This lid closes the top of a hollow table leg, a mild steel tube of 180 mm outside and 170 mm inside, and carries an air spring that presses down with up to 2.7 kN. On the leg's axis the lid takes the spring's hollow M60 x 2 stud, 18 mm long, with a 65 x 3 mm O-ring under the spring's flat 130 mm shoulder; a collar 156 mm across sits above, on three legs in four an 8 mm valve shelf is held by two M6 screws 90 mm from the axis at 15° either side of its centreline, and on one leg in four a pipe block is welded on top, 84 to 96 mm out. Air at up to 6 bar pushes the lid upward with at most 0.6 x 22,700 = 13.6 kN, and 1,200 lids a year must stay airtight in a dry laboratory.

The lid has to be a weldable pressure end and a precise seat for the spring, so it is turned from S235.

- **Rim:** at 204 mm it overhangs the tube by 12 mm, which gives the weld a corner to lie in and leaves about 5 mm of flat outside the pipe block. A 167 mm spigot, 5 mm deep, locates it in the tube.
- **Spring thread:** M60 x 2 runs from 2.3 to 17 mm below the top, about 7 turns. Below that the bore opens to 62 mm.
- **Seal:** a step 71 mm across and 2.3 mm deep squeezes the 3 mm cord by 23%. Its wall backs the ring against the air pressure.
- **Shelf screws:** the M6 holes are blind, since through holes would come out at the tube's end and its weld. With their drill points they reach 13.5 mm into the 16 mm plate. Two more M6 holes lie at -105° and 75°.

CAD program (CadQuery, mm):

```python
"""Leg cap."""

from math import cos, radians, sin, tan
import cadquery as cq

LEG_D = 180
LEG_WALL = 5
CAP_D = 204
CAP_T = 16
PILOT_D = LEG_D - 2 * LEG_WALL - 3
CAP_PILOT_H = 5
CAP_RELIEF_D = 62
CAP_THREAD_H = 17
CAP_CIRCLE, CAP_SCREW, CAP_TAP_H, SHELF_ANGLE = 180, 6, 10, 15
CAP_ANGLES = (-105, -SHELF_ANGLE, SHELF_ANGLE, 75)  # the inner two take the valve's shelf
STUD_D = 60
SEAL_D = 71
SEAL_H = 2.3
TAP_DRILL = {3: 2.5, 5: 4.2, 6: 5, 10: 8.5}


def polar(r, angle):
    return r * cos(radians(angle)), r * sin(radians(angle))


def tapped(size, depth):
    """A blind tapped hole down from the origin, ending in the drill's point."""
    drill = TAP_DRILL[size]
    drilled = depth + 2 * (size - drill)
    point = drill / 2 / tan(radians(59))
    return (
        cq.Workplane("XZ")
        .polyline([
            (0, 0),
            (size / 2, 0),
            (size / 2, -depth),
            (drill / 2, -depth),
            (drill / 2, -drilled),
            (0, -drilled - point),
        ])
        .close()
        .revolve(360, (0, 0), (0, 1))
    )


cap = (
    cq.Workplane("XY")
    .circle(CAP_D / 2)
    .extrude(-CAP_T)
    .edges("%CIRCLE")
    .chamfer(1)
    .faces("<Z")
    .workplane()
    .circle(PILOT_D / 2)
    .extrude(CAP_PILOT_H)
    .faces(">Z")
    .workplane()
    .cboreHole(STUD_D, SEAL_D, SEAL_H)
    .faces("<Z")
    .workplane()
    .hole(CAP_RELIEF_D, CAP_T + CAP_PILOT_H - CAP_THREAD_H)
)

tap = tapped(CAP_SCREW, CAP_TAP_H)
for a in CAP_ANGLES:
    cap = cap.cut(tap.translate((*polar(CAP_CIRCLE / 2, a), 0)))

result = cap
```
